- A lift carriage hangs on two chains; this piece takes the end of one of them.
- Datum: the chain's axis, upright.
- Chain end: an M16 threaded anchor, held by nuts from above and below so that the chains can be set to equal length.
- Neighbours: two upright steel plates of the fork, facing each other, one 36 mm outboard and the other 104 mm inboard of the axis.
- Mast: its front face is 22.5 mm behind the axis, and the carriage slides past it.
- The fork face, against which pallets stand, is 67 mm in front of the axis.
- Load: 8.5 kN upward, steady, with full payload.
- Nut: 24 mm across flats.
- 120 a year, indoors.

The two fork plates are 140 mm apart, so the simplest lug is a flat plate that bridges them and is welded at both ends. A bracket on the nearer plate alone would twist it.

The hole is 17.5 mm for the M16 anchor and lies off-centre, 36 mm from one end. Taking the ends as hinged, the moment there is 8,500 x 36 x 104/140 = 227 N m. The plate is 77.5 mm deep and 20 mm thick. Less the hole, 60 x 20 mm remains, which bends at 57 MPa in S355. Welded ends bring that down further.

Its rear edge is 18.5 mm behind the axis: enough for the nut's corners at 14 mm, and 4 mm clear of the mast. In front it stops 8 mm short of the fork face, so the weld can't touch a pallet.

It is laser-cut. The left lug is the same plate turned over.

The part in FreeCAD (millimetres):

```python
"""Chain lug."""

import FreeCAD as App
import Part
from FreeCAD import Vector

LEG_X = 190
RAIL_W = 111
MAST_Y = 705
MAST_FRONT = MAST_Y + RAIL_W / 2
CHAIN_X = 224
CHAIN_R = 78
ANCHOR_LUG_T = 20
FORK_W = 190
FORK_FACE = 850
FORK_RIB_T = 25
CHEEK_X = LEG_X - FORK_W / 2 + FORK_RIB_T  # the cheek's outer face
FORK_RIB_X = 2 * LEG_X - CHEEK_X  # the outer rib's inner face
CLEAR = {3: 3.4, 4: 4.5, 5: 5.5, 6: 6.6, 8: 9, 10: 11, 12: 13.5, 16: 17.5}

lug = Part.makeBox(
    FORK_RIB_X - CHEEK_X,
    FORK_FACE - 8 - (MAST_FRONT + 4),
    ANCHOR_LUG_T,
    Vector(CHEEK_X - CHAIN_X, MAST_FRONT + 4 - MAST_Y - CHAIN_R, 0),
)
lug = lug.cut(Part.makeCylinder(CLEAR[16] / 2, ANCHOR_LUG_T + 2, Vector(0, 0, -1)))

result = lug
Part.show(result)
```
